Design the bracket that hangs one corner of a quadcopter's load tray on a landing leg. The leg is a 25 mm aluminium tube that leans 17 degrees, its foot outward. At the height of the tray's underside, the leg's axis is 29.7 mm outboard of the tray's fixing hole, which is 4.5 mm wide and takes an M4 thumb screw from above; the tray's edge is 19.7 mm from that axis, and the tray is level. Battery and payload weigh 120 N, a quarter of it at each corner. The bracket must be adjustable along the leg at assembly and must not need a hole in it. It works outdoors, in spray mist; 1,600 are needed a year.

A leaning tube and a level tray meet here, so the part is a split ring with a tab whose top is cut 17 degrees off square to the ring's axis. It is milled from 6061-T6, with the level faces cut on an angle plate.

The ring is bored 25.15 mm and is 30 mm outside. A 1.3 mm slit parts its outboard side, and two M2.5 screws through the ears close it on the leg, so no hole weakens the tube. They sit low, because the sloping top leaves less height on that side.

The tab is 12 mm wide and reaches 36 mm inboard. Its step begins 17.5 mm from the leg's axis, 2.2 mm clear of the tray's edge. At the thumb screw it is about 11 mm thick, which gives M4 a long thread for daily use. This thread sets the tab's length: it runs upright while the tab's end is parallel to the leg, so they draw together toward the underside. A tab of 34 mm would leave only 0.2 mm of metal between them there; 36 mm leaves 2.2 mm. A quarter of the load at 29.7 mm is only 30 × 0.03 = 0.9 N m, so the metal under the tab's outer end is cut away.

The part in FreeCAD (millimetres):

```python
"""Tray clamp. Z runs up the leg; the tab and the ring's top are level."""

from math import radians, tan

import FreeCAD as App
import Part
from FreeCAD import Vector

ARM_Z = 405
LEG_D = 25
SEAT_PLAY = 0.15  # of a bored, slit seat on its drawn tube, which may be 0.1 over size
CLEAR = {2: 2.4, 2.5: 2.9, 3: 3.4, 4: 4.5}
LEAD_IN, SLIT, SAW_D = 0.5, 1.3, 40
SPLAY = 17
TRACK = 452
SLEEVE_D = 38
SKID_Z = SLEEVE_D / 2 - ARM_Z
EAR_HALF, EAR_FILLET = 6, 5.5
TRAY_Z = -202
TRAY_SCREW_X = 140
RING_D, RING_LOW, RING_TOP, TAB_L, TAB_LOW, TAB_STEP, TAB_HEEL = 30, -12, 7, 36, -2, 17.5, 20.5
RING_SCREWS, RING_SAW_X = [(18.5, -2.7), (18.5, -8.7)], 29
RING_X = TRACK / 2 - (TRAY_Z - SKID_Z) * tan(radians(SPLAY))
LEANING = App.Rotation(Vector(0, 1, 0), SPLAY)  # level directions, seen from a leg


def bore(at, way, d, depth):
    """A round hole."""
    return Part.makeCylinder(d / 2, depth, at, way)


def countersink(at, way, d, size=LEAD_IN):
    return Part.makeCone(d / 2 + size, d / 2, size, at, way)


def clamp_screw_hole(x, z, d):
    """Spot face, clearance in the near ear and thread in the far one."""
    return [
        bore(Vector(x, EAR_HALF, z), Vector(0, 1, 0), 2 * d, 8),
        bore(Vector(x, 0, z), Vector(0, 1, 0), CLEAR[d], EAR_HALF),
        bore(Vector(x, 0, z), Vector(0, -1, 0), d, EAR_HALF + 8),
    ]


def leaning_box(length, width, height, corner):
    """A box drawn in level directions."""
    box = Part.makeBox(length, width, height, corner)
    return box.rotated(Vector(0, 0, 0), Vector(0, 1, 0), SPLAY)


# Ring with the clamp ears toward +X and the tab toward -X
ring = Part.makeCylinder(RING_D / 2, 40, Vector(0, 0, RING_LOW))
ears_and_tab = Part.makeBox(
    TAB_L + RING_SCREWS[0][0] + 3.5, 2 * EAR_HALF, 40, Vector(-TAB_L, -EAR_HALF, RING_LOW)
)
clamp = ring.fuse(ears_and_tab).removeSplitter()
upright = [e for e in clamp.Edges if e.BoundBox.ZLength > 1]
clamp = clamp.makeFillet(EAR_FILLET, [e for e in upright if abs(e.CenterOfMass.x) < RING_D / 2])
upright = [e for e in clamp.Edges if e.BoundBox.ZLength > 1]
clamp = clamp.makeFillet(3, [e for e in upright if e.CenterOfMass.x < 1 - TAB_L])

# Underside of the tab, then the level tops of the ring and the tab
cuts = [
    Part.makeBox(30, 40, 20, Vector(-TAB_HEEL - 30, -20, TAB_LOW - 20)),
    leaning_box(100, 40, 40, Vector(-50, -20, RING_TOP)),
    leaning_box(40, 40, 20, Vector(-TAB_STEP - 40, -20, 0)),
]

# Seat of the leg
cuts.append(bore(Vector(0, 0, RING_LOW), Vector(0, 0, 1), LEG_D + SEAT_PLAY, 40))
cuts.append(countersink(Vector(0, 0, RING_LOW), Vector(0, 0, 1), LEG_D + SEAT_PLAY))

# The slit that a saw leaves whose centre goes along Z at RING_SAW_X
cuts.append(Part.makeBox(SAW_D, SLIT, 80, Vector(RING_SAW_X - SAW_D / 2, -SLIT / 2, -40)))

for x, z in RING_SCREWS:
    cuts += clamp_screw_hole(x, z, 2.5)

seat = LEANING.multVec(Vector(TRAY_SCREW_X - RING_X, 0, 0))
cuts.append(bore(seat, LEANING.multVec(Vector(0, 0, -1)), 4, 13))

for tool in cuts:
    clamp = clamp.cut(tool)

result = clamp.removeSplitter()
Part.show(result)
```
